In a grating monochromator, the entrance slit decides how wide a band of wavelengths gets through. A fluorescence detector has two such slits, so 3,000 are needed a year.

- Bandwidth 25 nm at most, with as much light as that allows.
- The grating has 1200 vertical lines/mm and stands 80 mm away. It images the slit at full height on an exit opening 2 mm wide with round ends, 7 mm high in one monochromator and 8 mm in the other.
- Light arrives from a lens opening of 11 mm, 25 mm away.
- The seat is a 12.8 mm recess in a tube of 15.96 mm outside diameter, with an 11 mm bore behind it. A notch 3 mm wide runs from the recess out through the tube's wall, at the top.
- The slit must stand parallel to the grating's lines. Nothing may protrude from the tube.
- A flat filter may lie against it.

Width comes first. Lines 833 nm apart and an arm of 80 mm spread the spectrum by 833 / 80 = 10.4 nm per mm. An opening of 2 mm therefore passes 20.8 nm at most, inside the 25 nm, and matches the exit. It is 6 mm high, so of its image the lower exit opening of 7 mm clips only the corners, with its round ends.

The part is a flat disc, laser-cut from 0.3 mm stainless foil. Thin matters: the outermost rays lean 5.5 in 25, so the foil's edge shades only 0.3 x 0.22 = 0.07 mm. A 2 mm plate would shade 0.44 mm.

At 12.7 mm the disc drops into its recess and rests on a ring 0.85 mm wide round the bore. A tab of 2.9 mm in the 3 mm notch keeps it upright to within 1°, which skews the opening by 0.1 mm over its height. The tab ends 7.6 mm from the centre, about 0.4 mm below the tube's surface.

CAD program (CadQuery, mm):

```python
"""Slit."""

import cadquery as cq

SLIT_W = 2
SLIT_H = 6
BARREL_D = 16
LENS_D = 12.7
SLIT_T = 0.3
KEY_W = 3

key_l = BARREL_D / 2 - 0.4

result = (
    cq.Workplane("XY")
    .circle(LENS_D / 2)
    .extrude(SLIT_T)
    .moveTo(0, key_l / 2)
    .rect(KEY_W - 0.1, key_l)
    .extrude(SLIT_T)
    .moveTo(0, 0)
    .rect(SLIT_W, SLIT_H)
    .cutBlind(SLIT_T)
)
```
